On the nose of an air cylinder, this piece houses the rod seal and locates the cylinder in its machine. From its back face, which lies on a 76.2 mm square cover, the machine's plate bears at 9.5 mm and a 38.1 mm locating diameter ends at 22.2 mm. A bushing 31.7 mm across reaches 13.8 mm in from the back; beyond it come a 25.4 × 31.75 × 4.8 mm U-cup and a plastic retainer, 31.5 mm across, with a 28.75 mm nose flush with the front end. Four nuts on a 55.6 mm square, with 14 × 5.5 mm heads and 10.8 mm shanks, pull 4.4 kN each and must lie below the 9.5 mm face. A 33 × 1.5 mm O-ring seals the back against 17.2 bar. We need 5,000 a year.

Sawn 6061-T6 square bar suits a plate with a round nose: the pilot is turned, the bores are cut from the back in one chucking, and the outline and nut holes are milled. The plate is 75 mm square, its sides just inside the cover's, with its corners cut by 6 mm. The ends of these cuts stand up to 0.7 mm past the cover's corners, which are rounded by 10 mm; nothing meets them there.

One 31.75 mm bore takes bushing, seal and retainer, so they line up. It stops at a lip 1.5 mm thick with a 29 mm hole. Air pushes the seal against it with 285 mm² × 1.72 MPa = 490 N, only 3.3 MPa in shear. A 36 mm recess, 1.15 mm deep, squeezes the O-ring by 0.35 mm.

The nut seats are 5.8 mm deep. This sinks the heads by 0.3 mm and leaves 3.7 mm of plate beneath them, loaded at 75 MPa.

The model, in build123d:

```python
"""Gland."""

from build123d import *

INCH = 25.4
LEAD = 0.5  # lead-in chamfer
EDGE = 0.3  # broken edge
CORD = 1.5
GROOVE_DEEP = 1.15
GLAND_GASKET_D = 33
TIE_SQUARE = 2.19 * INCH
NUT_HEAD_L = 5.5
NUT_SUNK = 0.3
NUT_HOLE, NUT_SEAT_D = 11, 14.5
NUT_SEAT_L = NUT_HEAD_L + NUT_SUNK
GLAND_SQUARE, GLAND_T, GLAND_CORNER = 75, 0.375 * INCH, 6
PILOT_D, GLAND_L, PILOT_CHAMFER = 1.5 * INCH, 0.875 * INCH, 1
GLAND_RECESS_D = GLAND_GASKET_D + 2 * CORD
SEAL_BORE = 1.25 * INCH
LIP_D, LIP_T = 29, 1.5  # bears the air's thrust on the rod seal
UP = (Align.CENTER, Align.CENTER, Align.MIN)


def rim(part, d, z):
    """The round edge about Z of that diameter, at that height."""
    circles = part.edges().filter_by(GeomType.CIRCLE)
    return [e for e in circles if abs(2 * e.radius - d) < 1e-3 and (e.arc_center - Vector(0, 0, z)).length < 1e-3]


def chamfered_hole(d, depth):
    CounterSinkHole(d / 2, d / 2 + LEAD, depth, counter_sink_angle=90)


def tie_pattern():
    return GridLocations(TIE_SQUARE, TIE_SQUARE, 2, 2)


with BuildPart() as part:
    with BuildSketch() as plate:
        Rectangle(GLAND_SQUARE, GLAND_SQUARE)
        chamfer(plate.vertices(), GLAND_CORNER)
    extrude(amount=GLAND_T)
    Cylinder(PILOT_D / 2, GLAND_L, align=UP)
    chamfer(rim(part, PILOT_D, GLAND_L), PILOT_CHAMFER)
    # One bore takes retainer, rod seal and the bushing's nose; the gasket lies at its mouth
    Hole(LIP_D / 2)
    Hole(SEAL_BORE / 2, GLAND_L - LIP_T)
    Hole(GLAND_RECESS_D / 2, GROOVE_DEEP)
    chamfer(rim(part, SEAL_BORE, GROOVE_DEEP), LEAD)
    chamfer(rim(part, LIP_D, GLAND_L), EDGE)
    with Locations((0, 0, GLAND_T)), tie_pattern():
        chamfered_hole(NUT_SEAT_D, NUT_SEAT_L)
        Hole(NUT_HOLE / 2)

result = part.part
```
